Please design the outer body of a weld-in vacuum feedthrough with an SMB jack. All positions are from the jack's mouth.

- Plug, IEC 60169-10: nose 3.66 to 3.71 mm; snap groove centred at 3.33 to 3.58, at least 1.65 before any shoulder; recess at least 2.08 across.
- Chamber wall: 304L, 4.8 mm hole, from 6.5 to 14.5. It is welded at 14.5, from the vacuum side.
- Ceramic tube, 2.2 mm across, from 3.4 to 12.2. It must not touch you.
- Thin metal sleeve carrying that tube: foot 3.85 mm across, standing at 6.2, gas-tight to you up to 7.2. It and a 3.8 mm ring of silver-copper filler (AgCu28) drop in from the vacuum end.
- Live cap, 2.9 mm across, from 11.3 to 13.7; keep 0.4 clear.

The plug pushes with 62 N. The body sees one 820 °C vacuum furnace run, then 450 °C bakes. We need 2,000 a year.

The body must weld to 304L and stand the furnace, so it is 304L too, turned from bar. Barrel and both bores are cut in one chucking, which keeps them concentric; the nose follows in a second.

The nose is 3.68 mm with a 2.35 mm bore, which clears the ceramic by 0.075 each side. A V groove 0.7 wide and 0.2 deep sits at 3.4 and leaves 0.465 of wall. Chamfers of 0.25 inside and out lead the plug on and leave a narrow flat at the mouth: 62 N / 1.56 mm² = 40 MPa. The shoulder at 5.5 is 2.1 behind the groove's centre.

The barrel is 4.75 mm. Behind 6.2 it is bored to 3.9, giving the sleeve 0.025 each side and the live cap 0.5 of clearance. A braze straight onto that bore would not be surely gas-tight: bare 304L keeps its chromium oxide at 820 °C in vacuum, and AgCu28 wets it poorly. So the seat and the bore up to at least 7.2 are electroplated with 5 µm of nickel, which leaves a braze gap of 0.020 each side. The model gives the bore before plating. The 0.425 skirt wall also slows weld heat on its way to the braze. The drill's point stays as a shallow cone that leads the ceramic in.

The model, in build123d:

```python
"""Shell."""

from build123d import *

NOSE_D = 3.68
NOSE_L = 5.5
NOSE_BORE = 2.35  # takes the plug's insulator, 2.06 at most
LEAD_IN = 0.25  # chamfers inside and outside the mouth
REFERENCE = 3.4  # reference plane: middle of the snap groove, floor of the recess
GROOVE_W, GROOVE_DEPTH = 0.7, 0.2  # a V with flanks of 30 degrees
BARREL_D = 4.75
SHELL_L = 14.5
SHOULDER_R = 0.3
SKIRT_BORE = 3.9  # before 0.005 of nickel for the braze; thin skirt keeps the weld's heat from the brazes
SKIRT_LEAD = 0.1  # chamfer that leads the sleeve and its braze ring in
SEAT = 6.2  # depth of the corner that carries and centres the sleeve
SEAT_R = 0.1  # corner of the bored seats
FUNNEL_L = 0.28  # the drill's point below the seat leads the insulator in
ON_END = (Align.CENTER, Align.CENTER, Align.MIN)


def rim(piece, d, z):
    """The circular edge of diameter d at height z."""
    circles = piece.edges().filter_by(GeomType.CIRCLE)
    return circles.filter_by(lambda e: abs(2 * e.radius - d) + abs(e.arc_center.Z - z) < 0.001)


with BuildPart() as shell:
    Cylinder(NOSE_D / 2, NOSE_L, align=ON_END)
    with Locations((0, 0, NOSE_L)):
        Cylinder(BARREL_D / 2, SHELL_L - NOSE_L, align=ON_END)
    with Locations((0, 0, SHELL_L)):
        CounterBoreHole(NOSE_BORE / 2, SKIRT_BORE / 2, SHELL_L - SEAT)
    with Locations((0, 0, SEAT - FUNNEL_L)):
        Cone(NOSE_BORE / 2, SKIRT_BORE / 2, FUNNEL_L, align=ON_END, mode=Mode.SUBTRACT)
    with BuildSketch(Plane.XZ):  # snap groove for the plug's fingers
        with Locations((NOSE_D / 2, REFERENCE)):
            Polygon((0, -GROOVE_W / 2), (0, GROOVE_W / 2), (-GROOVE_DEPTH, 0), align=None)
    revolve(axis=Axis.Z, mode=Mode.SUBTRACT)
    chamfer(rim(shell, NOSE_D, 0) + rim(shell, NOSE_BORE, 0), LEAD_IN)
    chamfer(rim(shell, SKIRT_BORE, SHELL_L), SKIRT_LEAD)
    fillet(rim(shell, BARREL_D, NOSE_L), SHOULDER_R)
    fillet(rim(shell, SKIRT_BORE, SEAT), SEAT_R)

result = shell.part
```
